- Houses a robot arm's connectors at the side of its base.
- Datum: the base's axis at bench level; x outward, y across, z up.
- Base: flat face at x 110, 124 mm wide, z 10 to 160. Four M4 threads at y ±55.5, z 17 and 153.
- Outer end, at x 193: a power connector's mounting plate (four M4 on a 48 square, 32 × 42 opening) at y −25, z 65; a button with an M19 × 1 thread at y 26.5, z 65.
- Signal connector at y −25, z 118: 53 × 12.6 flange, 41.3 × 10.7 body, two M3 posts 47 apart. It must be sunk 7 mm against knocks.
- Inside: a cable loop 70 mm long, and a 100 × 40 board on the base's face.
- Loads: plugs pushed and pulled by hand, and knocks.
- Must come off with the wiring connected. 300 a year.

This is a deep, closed-ended box with threads in its end, needed 300 times a year. Welded sheet would leave no metal for threads, and a die-casting tool wouldn't pay. I sand-cast it in A356 on one core, with 1.2° of draft, then mill it in two set-ups and paint it, all but its face toward the base and the seat of the power connector's plate. There box, base and plate must meet bare: the power connector carries 200 V, and neither box nor plate has an earth wire of its own. Off the base the box is unearthed, so the power must be switched off and its plug pulled before the fixing screws are undone; the wiring inside stays connected.

The side walls are 4.5 mm. The outer end is 7 mm, since it carries the M4 threads and the button. Behind the sunk pocket the core steps inward, so that 5 mm is left there for the posts' threads.

The four corners are notched back to ears 14 mm thick at the base's face. The fixing screws sit in these notches, so they are reached from outside and the box draws straight off with its wiring.

The roof drops from about 160 to 147 mm in height near the outer end.

CAD program (CadQuery, mm):

```python
"""Connector box."""

import cadquery as cq

STOCK = 2  # left on cast faces that are machined
CLEAR = {3: 3.4, 4: 4.5, 5: 5.5, 6: 6.6}
STUB_X = 110
STUB_W = 124
STUB_BOTTOM = 10
STUB_TOP = 160
STUB_MID, STUB_H = (STUB_BOTTOM + STUB_TOP) / 2, STUB_TOP - STUB_BOTTOM
BOX_END, BOX_EAR, BOX_RELIEF, BOX_ROOF, BOX_STEP_X, BOX_WALL, BOX_END_WALL = 193, 14, 12, 147, 168, 4.5, 7
BOX_SCREWS = [(y, STUB_MID + z) for y in (-55.5, 55.5) for z in (-68, 68)]
SOCKET_Y = -25
SOCKET_Z = 65
SOCKET_SCREW_PITCH = 48
CONNECTOR_BODY = (26, 36)
SIGNAL_Z, SIGNAL_POCKET, SIGNAL_SUNK, SIGNAL_WALL = 118, (60, 19), 7, 5  # all low voltages have a connector of their own, sunk in the box's end
D_SUB_BODY = (41.3, 10.7)
D_SUB_PITCH = 47
BUTTON_Y = 26.5
BUTTON_THREAD = 19


def rounded(w, h, r):
    return cq.Sketch().rect(w, h).vertices().fillet(r)


def facing_in(x, y, z):
    """A workplane that faces -X, with its y up."""
    return cq.Workplane(cq.Plane(origin=(x, y, z), xDir=(0, -1, 0), normal=(-1, 0, 0)))


def box_blank():
    """The connector box, parted at its open face; its origin is on the base's axis at bench level."""
    length, start = BOX_END - STUB_X + 2 * STOCK, STUB_X - STOCK
    blank = (
        cq.Workplane("YZ", origin=(start, 0, STUB_MID))
        .placeSketch(rounded(STUB_W, STUB_H - 1, 3))
        .extrude(length, taper=1.2)
    )
    for y in (-STUB_W / 2, STUB_W / 2):
        for z in (-(STUB_H - 1) / 2, (STUB_H - 1) / 2):
            relief = (
                facing_in(start + length, y, STUB_MID + z)
                .placeSketch(rounded(2 * BOX_RELIEF + 3, 2 * BOX_RELIEF + 3, 6.5))
                .extrude(length - STOCK - BOX_EAR, taper=1.2)
            )
            blank = blank.cut(relief)
    step = (
        cq.Workplane("XZ", origin=(0, STUB_W, 0))
        .polyline([
            (BOX_STEP_X - 2, STUB_TOP + 4),
            (BOX_STEP_X + 4, BOX_ROOF),
            (BOX_END + 10, BOX_ROOF - 0.7),
            (BOX_END + 10, STUB_TOP + 4),
        ])
        .close()
        .extrude(2 * STUB_W)
        .edges(cq.selectors.NearestToPointSelector((BOX_STEP_X + 4, 0, BOX_ROOF)))
        .fillet(3)
    )
    return blank.cut(step)


def box_room():
    """Inside."""
    half, low, high = STUB_W / 2 - BOX_WALL, STUB_BOTTOM + BOX_WALL + 0.5, BOX_ROOF - BOX_WALL + 0.5
    points = [(half - 19, low), (half, low + 19), (half, high), (-half, high), (-half, low + 19), (19 - half, low)]
    section = (
        cq.Sketch()
        .polygon([*points, points[0]])
        .vertices("not >Y")
        .fillet(5)
        .reset()
        .vertices(">Y")
        .fillet(6)
        .reset()
    )
    room = (
        cq.Workplane("YZ", origin=(STUB_X - STOCK, 0, 0))
        .placeSketch(section)
        .extrude(BOX_END - BOX_END_WALL - STUB_X + STOCK, taper=1.2)
        .faces(">X")
        .edges()
        .fillet(2)
    )
    upper = (
        cq.Workplane("YZ", origin=(STUB_X - STOCK, 0, STUB_TOP - BOX_WALL - 20.5))
        .placeSketch(rounded(2 * (half - BOX_RELIEF), 40, 6))
        .extrude(BOX_STEP_X - STUB_X - 3, taper=1.2)
    )
    signal_wall = (
        facing_in(BOX_END - SIGNAL_SUNK, SOCKET_Y, SIGNAL_Z)
        .placeSketch(rounded(SIGNAL_POCKET[0] + 10, SIGNAL_POCKET[1] + 10, 8))
        .extrude(SIGNAL_WALL, taper=10)
    )
    return room.union(upper).cut(signal_wall)


SOCKET = cq.Workplane("YZ", origin=(BOX_END, SOCKET_Y, SOCKET_Z))
SIGNAL = cq.Workplane("YZ", origin=(BOX_END - SIGNAL_SUNK, SOCKET_Y, SIGNAL_Z))

box = box_blank().cut(box_room())

# machined open face and end
box = box.intersect(
    cq.Workplane("YZ", origin=(STUB_X, 0, STUB_MID)).rect(900, 900).extrude(BOX_END - STUB_X)
)

box = (
    box
    # signal connector's pocket
    .copyWorkplane(cq.Workplane("YZ", origin=(BOX_END, SOCKET_Y, SIGNAL_Z)))
    .placeSketch(rounded(*SIGNAL_POCKET, 4))
    .cutBlind(-SIGNAL_SUNK)
    # signal connector's window
    .copyWorkplane(SIGNAL)
    .placeSketch(rounded(D_SUB_BODY[0] + 0.4, D_SUB_BODY[1] + 0.4, 3.5))
    .cutBlind(-(SIGNAL_WALL + 0.5))
    # jack posts
    .copyWorkplane(SIGNAL)
    .pushPoints([(-D_SUB_PITCH / 2, 0), (D_SUB_PITCH / 2, 0)])
    .circle(3 / 2)
    .cutBlind(-(SIGNAL_WALL + 1))
    # connector window
    .copyWorkplane(SOCKET)
    .placeSketch(rounded(CONNECTOR_BODY[0] + 6, CONNECTOR_BODY[1] + 6, 6))
    .cutBlind(-(BOX_END_WALL + 0.5))
    # connector plate screws
    .copyWorkplane(SOCKET)
    .rarray(SOCKET_SCREW_PITCH, SOCKET_SCREW_PITCH, 2, 2)
    .circle(4 / 2)
    .cutBlind(-(BOX_END_WALL + 1))
    # brake release button
    .copyWorkplane(cq.Workplane("YZ", origin=(BOX_END, BUTTON_Y, SOCKET_Z)))
    .circle(BUTTON_THREAD / 2)
    .cutBlind(-(BOX_END_WALL + 1))
    # box screws
    .copyWorkplane(cq.Workplane("YZ", origin=(STUB_X, 0, 0)))
    .pushPoints(BOX_SCREWS)
    .circle(CLEAR[4] / 2)
    .cutBlind(BOX_EAR + 1)
)

result = box
```
